The head of a small rover swings a sensor box on a micro servo. This part joins the head to the chassis; ten are needed a year. Datum: u rearward from the servo's vertical shaft, w upward from the chassis's top edge, y from the middle.

- Chassis sides: inner faces at y = ±31, M3 screws at u = 17 and 34, w = −20.
- Servo: body 22.5 × 12 mm, centred at u = 5.25, reaching 16 mm below its tabs, which rest at w = 18. Its rear screw is at u = 19.25; the nose hood holds the front one. Its lead has a three-pin plug.
- Nose hood: inside width 50 mm, side screws at (1, −6), (2.5, −33) and (2.5, −48). It holds a sonar board that must be backed at u = −9.2.
- Circuit board behind the nose: rests at u = 17, screws at y = ±22, w = −45.
- A compass needs a closed space above w = 28, behind the servo. It hangs from a lid, 49.6 mm wide, which is let into the top of that space and held by a screw on each side at u = 36, w = 28. The sensor box's leads enter there and run down to the circuit board; the servo's and the compass's leads run back into the chassis.

One printed ABS piece replaces a stack of brackets, and ten a year justify no mould.

A hollow block sits between the chassis sides. It is 54 mm wide, with lugs out to 61.6 mm, which leaves 0.2 mm of play on each side. The lugs hold heat-set M3 inserts, because these screws carry the whole head. Their rear corners are chamfered so that the head slides in.

A step on the block seats the servo. Behind its pocket an 11 mm wide way lets the plug through into the block. A tower with 2 mm walls rises to w = 43 for the compass, notched at the front for the sensor leads and open below.

Two cheeks, 5.8 mm thick, reach forward and down. They fill the hood's inside width less 0.2 mm a side, take its screws, back the sonar board at its corners and carry the circuit board. The frame is printed lying on the tower's back, so that the layers run along the cheeks.

The part in build123d (millimetres):

```python
"""Head frame. A block between the chassis sides, the step that seats the sweep servo, the tower, and two cheeks that carry the nose."""

from build123d import *

INSERT_HOLE, INSERT_LENGTH = 4, 5  # heat-set inserts, M3
SMALL_PILOT = 1.7
SMALL_CLEAR = 2.5
PRINT_PLAY, LEAD_IN = 0.2, 0.8  # at each face where printed or bent pieces slide together
SIDE_IN = 31
FIT_HALF = SIDE_IN - PRINT_PLAY  # of what is pushed in between the sides
WALL, HEAD_HALF = 2, 27
HEAD_FIT = HEAD_HALF - WALL - PRINT_PLAY  # half the width of the cheeks and of the tower's lid
HEAD_SCREWS = [(17, -20), (34, -20)]
BLOCK_FRONT, BLOCK_REAR, BLOCK_DEPTH = 5, 41, 25
STEP_TOP, TOWER_FRONT, TOWER_REAR, TOWER_TOP = 14, 25, 50, 43
TOWER_SCREW = (36, 28)
CHEEK_IN = 19
NOSE_FRONT = -13
CHIN_REAR = 17
NOSE_SCREWS = [(1, -6), (2.5, -33), (2.5, -48)]
NOSE_SONAR_W = -7
NOSE_BOARD_W = -56
NOSE_BOARD_HOLES = [(-22, 11), (22, 11)]
MICRO_SEAT = 18  # micro servo, 22.5 x 12, holes 28 apart; heights count from the underside of its tabs
MICRO_LENGTH = 22.5
MICRO_WIDTH = 12
MICRO_BASE = 16
MICRO_OFFSET = 5.25
MICRO_PITCH = 28
MICRO_SCREWS = [MICRO_OFFSET - MICRO_PITCH / 2, MICRO_OFFSET + MICRO_PITCH / 2]
MICRO_PLUG_WAY = 11  # wide enough for the servo's three-pin plug
SONAR = (45, 20, 1.6)
SONAR_CHIPS = (40, 12, 1.8)
SIDES = (-1, 1)


def outline(corners, plane=Plane.XY):
    """A closed outline through (u, v, corner radius) or (u, v)."""
    with BuildSketch() as sketch:
        Polygon(*[corner[:2] for corner in corners], align=None)
        for u, v, *radius in corners:
            if any(radius):
                fillet(sketch.vertices().sort_by_distance((u, v, 0))[0], radius[0])
    face = sketch.face()
    return plane * (face if face.normal_at().Z > 0 else -face)


def span(xs, ys, zs):
    """A block between two values on each axis."""
    return Solid.make_box(*(abs(b - a) for a, b in (xs, ys, zs)), Plane((min(xs), min(ys), min(zs))))


def across(y):
    """The plane at y on which sketches are drawn as (x, z); it extrudes toward -y."""
    return Plane.XZ.offset(-y)


def shifted(points, origin):
    return [(x + origin[0], h + origin[1]) for x, h in points]


def facing(point, z_dir, x_dir=None):
    return Plane(origin=point, z_dir=z_dir, x_dir=x_dir or ((0, 1, 0) if z_dir[0] else (1, 0, 0))).location


inner = HEAD_HALF - WALL
with BuildPart() as frame:
    seen = [(BLOCK_FRONT, -BLOCK_DEPTH), (BLOCK_REAR, -BLOCK_DEPTH), (BLOCK_REAR, 0), (TOWER_REAR, 0), (TOWER_REAR, TOWER_TOP),
            (TOWER_FRONT, TOWER_TOP), (TOWER_FRONT, STEP_TOP), (BLOCK_FRONT, STEP_TOP)]
    extrude(outline(seen, Plane.XZ), HEAD_HALF, both=True)
    lugs = [(BLOCK_FRONT + 5, FIT_HALF), (BLOCK_REAR - LEAD_IN, FIT_HALF), (BLOCK_REAR, FIT_HALF - LEAD_IN)]
    extrude(outline([*lugs, *[(u, -y) for u, y in reversed(lugs)]], Plane.XY.offset(-BLOCK_DEPTH)), 10)
    stop, chips = NOSE_FRONT + WALL + SONAR[2] + PRINT_PLAY, SONAR_CHIPS[1] / 2 + 0.5  # the cheeks hold the sonar's board by its corners
    notch = [(stop, chips), (stop + SONAR_CHIPS[2], chips), (stop + SONAR_CHIPS[2], -chips), (stop, -chips)]
    cheek = [(stop, 3.5), *shifted(notch, (0, NOSE_SONAR_W)), (stop, -17.5), (-2, -17.5), (-2, -52), (CHIN_REAR, -52), (CHIN_REAR, -BLOCK_DEPTH),
             (BLOCK_FRONT, -BLOCK_DEPTH), (BLOCK_FRONT, 3.5)]
    for y in (HEAD_FIT, -CHEEK_IN):
        extrude(outline(cheek, across(y)), HEAD_FIT - CHEEK_IN)
    chamfer([edge for edge in frame.edges().filter_by(Axis.Z) if edge.center().X < 0 and abs(edge.center().Y) > CHEEK_IN + 1], LEAD_IN)
    pocket = MICRO_OFFSET + MICRO_LENGTH / 2 + 0.3
    add(span((pocket, TOWER_FRONT), (-5, 5), (STEP_TOP, MICRO_SEAT)))
    floor = MICRO_SEAT - MICRO_BASE - PRINT_PLAY
    add([span((BLOCK_FRONT, pocket), (-MICRO_WIDTH / 2 - 0.3, MICRO_WIDTH / 2 + 0.3), (floor, MICRO_SEAT)),  # servo
         span((pocket, TOWER_FRONT + WALL), (-MICRO_PLUG_WAY / 2, MICRO_PLUG_WAY / 2), (-WALL, 8)),  # its lead and plug, open to the block below
         span((TOWER_FRONT + WALL, TOWER_REAR - WALL), (-inner, inner), (WALL, TOWER_TOP)),  # tower
         span((BLOCK_FRONT + 4, BLOCK_REAR - WALL), (-CHEEK_IN, CHEEK_IN), (-BLOCK_DEPTH, -WALL)),  # block
         span((TOWER_FRONT + WALL, BLOCK_REAR - WALL), (-CHEEK_IN, CHEEK_IN), (-WALL, WALL)),
         span((BLOCK_REAR - WALL, BLOCK_REAR), (-CHEEK_IN, CHEEK_IN), (-BLOCK_DEPTH, -4)),  # leads to the controller
         span((TOWER_FRONT, TOWER_FRONT + WALL), (-6, 6), (TOWER_TOP - 9, TOWER_TOP))], mode=Mode.SUBTRACT)  # leads of the swept box
    with Locations((MICRO_SCREWS[1], 0, MICRO_SEAT)):
        Hole(SMALL_PILOT / 2, 8)
    with Locations(*[facing((u, way * FIT_HALF, w), (0, way, 0)) for u, w in HEAD_SCREWS for way in SIDES]):
        Hole(INSERT_HOLE / 2, INSERT_LENGTH + 1.5)
    with Locations(*[facing((u, way * HEAD_FIT, w), (0, way, 0)) for u, w in NOSE_SCREWS for way in SIDES]):
        Hole(SMALL_PILOT / 2, HEAD_FIT - CHEEK_IN)
    with Locations(*[facing((TOWER_SCREW[0], way * HEAD_HALF, TOWER_SCREW[1]), (0, way, 0)) for way in SIDES]):
        Hole(SMALL_CLEAR / 2, WALL)
    with Locations(*[facing((CHIN_REAR, y, NOSE_BOARD_W + w), (1, 0, 0)) for y, w in NOSE_BOARD_HOLES]):
        Hole(SMALL_PILOT / 2, 6.5)

result = frame.part
```
